- Frame round a small push-button plate on a cabinet's front. It hides the cut-out and gives the plate a neat, flush seat.
- Datum: middle of the station, on the cabinet's painted face.
- Button plate: 76 x 43 x 1.5, corners of radius 2. It must sit level with the frame's front.
- A 12 mm push button and a 12 mm signal lamp, at x = -13 and 13, pass through, with nuts 18 across flats. The cabinet's cut-out is 50 x 26, corners of radius 4.
- The plate's two pins, at x = ±32, plug into clips in the cabinet. The clips' heads are 7.6 across and stand 1 proud. Each pin has a weld collar at its root, up to 5.5 across and 1.4 high.
- Room on the cabinet: 110 x 70.
- Touched by gloved hands, wiped with 70% isopropanol.
- 240 a year, no mould.

With no mould for 240 a year, this is a milling job, so I keep every feature reachable from the front and cut it in one set-up. Black acetal sheet machines cleanly, needs no paint and stands isopropanol.

The frame is 94 x 55 x 4. A pocket of 76.4 x 43.4, 1.5 deep, takes the button plate level with the front, with 0.2 play all round. That leaves 2.5 under the plate, where the clips' heads and the pins' weld collars above them need 1 + 1.4 = 2.4, so the frame can't be made thinner. The visible border is 8.8 at the ends and 5.8 above and below.

The window repeats the cabinet's 50 x 26 cut-out, so button, lamp and nuts pass through both. Two 8 mm holes at x = ±32 clear the clips' heads. The frame needs no fixing of its own, since the plate's pins hold it against the cabinet.

A 1 mm chamfer round the front takes off the edge that gloves and wipes would catch.

The model, in FreeCAD:

```python
"""Station bezel."""

import FreeCAD as App
import Part
from FreeCAD import Vector

PANEL = 1.5


def grid(us, vs):
    return [(u, v) for v in vs for u in us]


def row(count, pitch, middle=0):
    return [middle + (k - (count - 1) / 2) * pitch for k in range(count)]


STATION_W = 94
STATION_H = 55
FASCIA_W = 76
FASCIA_H = 43
STATION_R, STATION_BEVEL, FASCIA_PLAY = 2, 1, 0.2
FASCIA_SEAT, FASCIA_SEAT_R = (FASCIA_W + 2 * FASCIA_PLAY, FASCIA_H + 2 * FASCIA_PLAY), STATION_R + FASCIA_PLAY
STATION_T = 4
STATION_WINDOW = (50, 26)
STATION_WINDOW_R = 4
STATION_STUDS = row(2, 64)
SOCKET_ROOM = 8


def rounded_block(width, height, thickness, corner, z=0):
    """A block centred on the Z axis, standing on z, with its upright edges rounded."""
    block = Part.makeBox(width, height, thickness, Vector(-width / 2, -height / 2, z))
    uprights = [e for e in block.Edges if e.BoundBox.ZLength > thickness / 2]
    return block.makeFillet(corner, uprights)


def drill(piece, places, diameter):
    """Holes at places, right through the piece."""
    holes = [Part.makeCylinder(diameter / 2, STATION_T + 2, Vector(x, y, -1)) for x, y in places]
    return piece.cut(holes)


def cut_out(piece, width, height, corner, z=0, depth=10):
    """A rectangular opening in the piece, so deep to each side of z."""
    return piece.cut(rounded_block(width, height, 2 * depth, corner, z - depth))


bezel = rounded_block(STATION_W, STATION_H, STATION_T, STATION_R)
top_edges = [e for e in bezel.Edges if e.CenterOfMass.z > STATION_T - 0.01]
bezel = bezel.makeChamfer(STATION_BEVEL, top_edges)
bezel = cut_out(bezel, *FASCIA_SEAT, FASCIA_SEAT_R, STATION_T, PANEL)
bezel = cut_out(bezel, *STATION_WINDOW, STATION_WINDOW_R)
bezel = drill(bezel, grid(STATION_STUDS, [0]), SOCKET_ROOM)

result = bezel
Part.show(result)
```
